Two swinging arms of a hydraulic steady rest each carry a work roller in a forked tip. This axle holds the roller's bearings and brings them oil. Sizes are from the fork's mid-plane.

- Fork: 125 mm wide inside and 179 mm outside, with a 60 mm bore through both cheeks.
- Two bearing inner rings, 60 mm in bore, sit from 15.5 to 43.5 mm on each side. They stand still, with loose sleeves between and beside them.
- Worst load: 92 kN across the axle, shared equally by the bearings.
- An M10 set screw in each cheek points at the axle, 76 mm out.
- Oil enters the bore of one cheek, also 76 mm out: opposite the fitting side in the upper arm, on the fitting side in the lower. It must leave at the mid-plane, into a groove in the middle sleeve.
- To change a roller, the axle must come out from one side with the arm in place.
- Twenty a year.

Bending governs the middle of the axle. Each bearing puts 46 kN at 29.5 mm and each cheek supports it at 76 mm, so the section through the middle oil hole sees 46,000 × 46.5 / 19,500 mm³ = 110 MPa, before the hole's notch effect. 16MnCr5 bears that with a tough core, and its case resists wear where the bearing rings sit.

It is turned, then ground to 59.98 mm to slide through the 60 mm bores. A 4 mm long lead-in finds the way through the loose rings, and a 75 mm head stops the axle against the arm.

Grooves 12 mm wide and 1.5 mm deep lie under the set screws. The screws' marks stay below the ground surface, so the axle still pulls out. The far groove in the upper arm, and the one next to the head in the lower, also takes in oil at any angle. Cross holes of 4 mm join both grooves and the mid-plane to a 10.2 mm centre bore. Its M12 mouth takes a plug, or a puller once the plug is out.

CAD program (OpenSCAD, mm):

```openscad
// Roller axle.

$fn = 96;

SIDES = [1, -1];
ARM_W = 179;
AXLE_D = 60;
HEAD_D = 75;
HEAD_H = 6;
EDGE = 1;
SLIP = 0.02;
AXLE_FIT = AXLE_D - SLIP;
AXLE_LEAD = [4, 1.5];  // along the axle, across it
LOCK_Z = 76;
LOCK_W = 12;
LOCK_DEEP = 1.5;

FEED_D = 4;
FEEDS_Z = [LOCK_Z - 3.5, 0, 3.5 - LOCK_Z];
WAY_D = 10.2;  // core of the M12 thread
TAP_D = 12;
TAP_DEPTH = 23;
COUNTERSINK_D = 27;

top = ARM_W / 2 + HEAD_H;
eps = 0.01;

// Axle and head, turned from one profile
module shaft() {
    low = -ARM_W / 2;
    r = AXLE_FIT / 2;
    head_r = HEAD_D / 2;
    rotate_extrude()
        polygon([
            [0, low],
            [r - AXLE_LEAD[1], low],
            [r, low + AXLE_LEAD[0]],
            [r, ARM_W / 2],
            [head_r, ARM_W / 2],
            [head_r, top - EDGE],
            [head_r - EDGE, top],
            [0, top]
        ]);
}

module groove(start, width, floor_d) {
    translate([0, 0, start])
        difference() {
            cylinder(h = width, d = AXLE_D + 2);
            translate([0, 0, -1])
                cylinder(h = width + 2, d = floor_d);
        }
}

// Oil way down the axis, tapped and countersunk at the head
module way() {
    translate([0, 0, -LOCK_Z])
        cylinder(h = top + LOCK_Z + 1, d = WAY_D);
    translate([0, 0, top - TAP_DEPTH])
        cylinder(h = TAP_DEPTH + 1, d = TAP_D);
    translate([0, 0, top - COUNTERSINK_D / 2])
        cylinder(h = COUNTERSINK_D / 2 + eps, r1 = 0, r2 = COUNTERSINK_D / 2 + eps);
}

// Cross holes from the +y side into the oil way
module feeds() {
    for (z = FEEDS_Z)
        translate([0, 0, z])
            rotate([-90, 0, 0])
                cylinder(h = AXLE_D / 2 + 1, d = FEED_D);
}

difference() {
    shaft();
    for (s = SIDES)
        groove(s * LOCK_Z - LOCK_W / 2, LOCK_W, AXLE_D - 2 * LOCK_DEEP);
    way();
    feeds();
}
```
